A robot's forearm has two of these side by side, one in front and one behind, 30 mm apart. Together they hold a servo and the bearings of a turning spindle. Heights are below the elbow axis, widths from the centre line.

- Elbow block, 48 mm wide, 30 to 42 mm down: M3 at ±13, 36 down.
- Servo: M2.5 at ±15, 55 and 101 down. Its cover, 24 mm wide, stands 3.5 mm proud from 53 to 103 down.
- Upper bearing block: M3 at ±14.5, 120 down.
- Spacers: M3 at ±13, 145 and 187 down.
- Lower bearing carrier: M3 at ±14.5, 217 down; it steps outward at 222.
- Posts for the outer shell screw into the rear one on the centre line, 44 and 114 down.
- The shell's inside radius shrinks from 37.7 mm at 30 down to 30 mm at 222 down.
- Elbow torque: up to 6 N m.

Eight a year, all alike.

All neighbours but the shell's posts bolt to one flat face, and the posts stand on the other, so the part is a flat plate: 3 mm 6061-T6, cut by laser, with its small holes drilled in a jig.

It runs from 30 mm to just short of the carrier's step at 222 mm. At the elbow it is 48 mm wide like the block there, and then narrows to 38 mm to stay inside the shrinking shell. A 24.6 mm wide window lets the servo's cover through, so the plate lies flat on the case. Further down, a 15 mm window and a notch at the end lighten it and leave stiles of 11.5 mm. The two holes for the shell's posts are tapped M3 in every plate, so one pattern serves front and rear. Five more holes, of 3.2 mm, stay empty.

The elbow's 6 N m pulls one plate and pushes the other with 6 / 0.033 = 182 N. The least metal is beside the servo's screws, about 23 mm², which gives 8 MPa.

CAD program (CadQuery, mm):

```python
"""Forearm plate, from the elbow block to the lower bearing carrier.
Origin at the height of the elbow axis, in the middle of the plate's thickness; z points up, so heights below the axis are negative."""

import cadquery as cq

CLEAR = {2.5: 2.9, 3: 3.4, 4: 4.5, 5: 5.5, 6: 6.6, 8: 9}  # ISO 273, medium
BRACKET_T = 3  # arm plates, forks and brackets
MEDIUM = {"flange": 34, "proud": 3.5}
SMALL = {"width": 36, "cover": 24}
HORN_RISE = 3.5
SERVO_EDGE = 3
INLINE_TOP = -50
INLINE_END = -106
CROSS_Z = -36
CROSS_T = 12
WRIST_BEARING_Z = -116
WRIST_BLOCK_T = 8
LADDER_HALF, LADDER_WINDOWS, LADDER_SPACERS = 19, [(-130, -190), (-202, -245)], [(x, z) for x in (-13, 13) for z in (-145, -187)]
LADDER_HOLES = [(-20, -34), (0, -34), (20, -34), (0, -124), (0, -196)]
CUFF_TOP = -213
CUFF_STEP = -222


def both_halves(half):
    """A closed list of corners from its +u half."""
    return [*half, *((-u, v) for u, v in half[::-1])]


def drill(d, points):
    """Pins that cut holes right through the plate."""
    return cq.Workplane("XZ").pushPoints(points).circle(d / 2).extrude(BRACKET_T, both=True)


def oblong(width, start, end, r):
    """A window with rounded corners, between two heights."""
    return (
        cq.Workplane("XZ")
        .center(0, (start + end) / 2)
        .rect(width, start - end)
        .extrude(BRACKET_T, both=True)
        .edges("|Y")
        .fillet(r)
    )


def horn_top(servo):
    return servo["flange"] / 2 + servo["proud"] + HORN_RISE


LADDER_TOP_SCREWS = [(-13, CROSS_Z), (13, CROSS_Z)]
INLINE_HOLES = [(s * (SMALL["width"] / 2 - SERVO_EDGE), z) for s in (-1, 1) for z in (INLINE_TOP - 5, INLINE_END + 5)]
WRIST_BLOCK_SCREWS = [(x, WRIST_BEARING_Z - WRIST_BLOCK_T / 2) for x in (-14.5, 14.5)]
FOREARM_STANDOFFS = [(0, CROSS_Z - 8), (0, INLINE_END - 8)]
LADDER_END_SCREWS = [(x, z + CUFF_TOP - WRIST_BEARING_Z) for x, z in WRIST_BLOCK_SCREWS]

top = horn_top(MEDIUM)
plate = (
    cq.Workplane("XZ")
    .polyline(both_halves([(LADDER_HALF, CUFF_STEP + 0.2), (LADDER_HALF, -62), (top, -44), (top, CROSS_Z + CROSS_T / 2)]))
    .close()
    .extrude(BRACKET_T / 2, both=True)
)

# the outline's corners, from the bottom up
plate = plate.edges("|Y").edges("<Z").fillet(1)
plate = plate.edges("|Y").edges(">>Z[-3]").fillet(20)
plate = plate.edges("|Y").edges(">>Z[-2]").fillet(10)
plate = plate.edges("|Y").edges(">Z").fillet(1)

plate = plate.cut(oblong(SMALL["cover"] + 0.6, INLINE_TOP - 2.7, INLINE_END + 2.7, 2))
for start, end in LADDER_WINDOWS:
    plate = plate.cut(oblong(15, start, end, 1.5))

plate = (
    plate.cut(drill(BRACKET_T + 0.2, LADDER_HOLES))
    .cut(drill(CLEAR[3], LADDER_TOP_SCREWS + WRIST_BLOCK_SCREWS + LADDER_SPACERS + LADDER_END_SCREWS))
    .cut(drill(CLEAR[2.5], INLINE_HOLES))
    .cut(drill(3, FOREARM_STANDOFFS))  # tapped
)

result = plate
```
